In the powered elbow of a wheelchair's arm support, two parallel links, each 6 mm thick with an 18 mm hole, must be held 20.4 mm apart and swing together about a 12 mm sleeve. Two lined bushes, 12 × 14 × 15 mm, run on that sleeve, and the forearm's side plates leave 33 mm of room across the joint. The actuator can hold 8 kN, which puts up to 11.3 kN through the pair of links; 100 are needed a year.

This one piece spaces the links, joins them and houses their bearing. I turn it from C45 bar, ream the bore and blacken it.

The middle is 24 mm across and 20.4 mm long, so its shoulders set the distance between the links. The ends are 18.03 mm across and pressed into the links, which then can't twist against each other. Each end is 6 mm long, flush with its link. The whole hub measures 32.4 mm and keeps 0.3 mm free of the side plate on either side.

A 14 mm bore runs right through and takes one bush from each end. That leaves 2 mm of wall under the links. Each link presses on its seat with 5,650 / (18 × 6) = 52 MPa, and the bushes see 11,300 / (2 × 12 × 15) = 31 MPa at a standstill.

The part in build123d (millimetres):

```python
"""Link hub."""

import math
from build123d import *

CORE_T = 20  # thickness of the upper arm's plate, which the two links straddle
PRESS_FIT = 0.03
PITCH = {3: 0.5, 4: 0.7, 5: 0.8, 6: 1, 8: 1.25}


def tan(a):
    return math.tan(math.radians(a))


def spans(corners):
    """The straights and arcs (start, middle, end) of a closed outline through corners (u, v, radius)."""
    points = [Vector(c[0], c[1]) for c in corners]
    count = len(points)
    sides = [points[(k + 1) % count] - points[k] for k in range(count)]
    turns = [math.radians(sides[k - 1].get_angle(sides[k])) for k in range(count)]
    backs = [(c[2] if len(c) > 2 else 0) * math.tan(t / 2) for c, t in zip(corners, turns)]
    room = [min(1, 0.97 * sides[k].length / max(backs[k] + backs[(k + 1) % count], 1e-9)) for k in range(count)]
    backs = [b * min(room[k - 1], room[k]) for k, b in enumerate(backs)]
    out = []
    for k, p in enumerate(points):
        before, after = sides[k - 1].normalized(), sides[k].normalized()
        if backs[k] > 1e-6:
            out.append((p - before * backs[k], p + (after - before).normalized() * backs[k] * math.tan(turns[k] / 4), p + after * backs[k]))
        a, b = p + after * backs[k], p + sides[k] - after * backs[(k + 1) % count]
        out.append((a, None, b))
    return out


def edges_of(corners):
    return [Edge.make_three_point_arc(a, m, b) if m else Edge.make_line(a, b) for a, m, b in spans(corners)]


def outline(corners):
    """The flat face, looking up, inside an outline with rounded corners."""
    face = Face(Wire(edges_of(corners)))
    return face if face.normal_at().Z > 0 else -face


def section(profile):
    """A turned piece's half section, from corners (r, z), ready to revolve about Z."""
    return Plane.XZ * outline(profile)


def core_depth(hole):
    """How deep the tap drill of a blind thread goes, without its point."""
    return hole.depth + 2.5 * PITCH[hole.d]


def cut(*tools):
    if tools:
        add(tools, mode=Mode.SUBTRACT)


def drill(holes):
    """Cuts holes into the part that is being built."""
    tools = []
    for hole in holes:
        r, profile = hole.d / 2, [(0, -0.5)]
        profile += [(hole.sink / 2 + 0.5, -0.5), (r, hole.sink / 2 - r)] if hole.sink else [(r, -0.5)]
        if hole.kind == "blind tapped":
            core = r - PITCH[hole.d] / 2
            profile += [(r, hole.depth), (core, hole.depth), (core, core_depth(hole)), (0, core_depth(hole) + core / tan(59))]
        elif hole.kind == "blind":
            profile += [(r, hole.depth), (0, hole.depth + r / tan(59))]
        else:
            profile += [(r, hole.depth + 0.5), (0, hole.depth + 0.5)]
        tools.append(Solid.revolve(section(profile), 360, Axis.Z).moved(Plane(Vector(hole.at), z_dir=Vector(hole.way)).location))
    cut(*tools)


BUSH = (12, 14, 15)


def shouldered(middle, length, end, end_length, bore=0):
    """The half section of a pin or hub whose ends are thinner than its middle; z = 0 is its centre."""
    tip = length / 2 + end_length
    half = [(middle / 2, length / 2 - 0.3), (middle / 2 - 0.3, length / 2), (end / 2, length / 2), (end / 2, tip - 0.4), (end / 2 - 0.4, tip), (bore / 2, tip)]
    return [(r, -z) for r, z in reversed(half)] + half


LINK_T = 6
LINK_GAP = CORE_T + 0.4
LINK_HUB = (24, 18)
LINK_HUB_PROFILE = shouldered(LINK_HUB[0], LINK_GAP, LINK_HUB[1] + PRESS_FIT, LINK_T, BUSH[1])
profile = LINK_HUB_PROFILE
holes = ()

with BuildPart() as piece:
    with BuildSketch(Plane.XZ):
        add(outline(profile))
    revolve(axis=Axis.Z)
    drill(holes)

result = piece.part
```
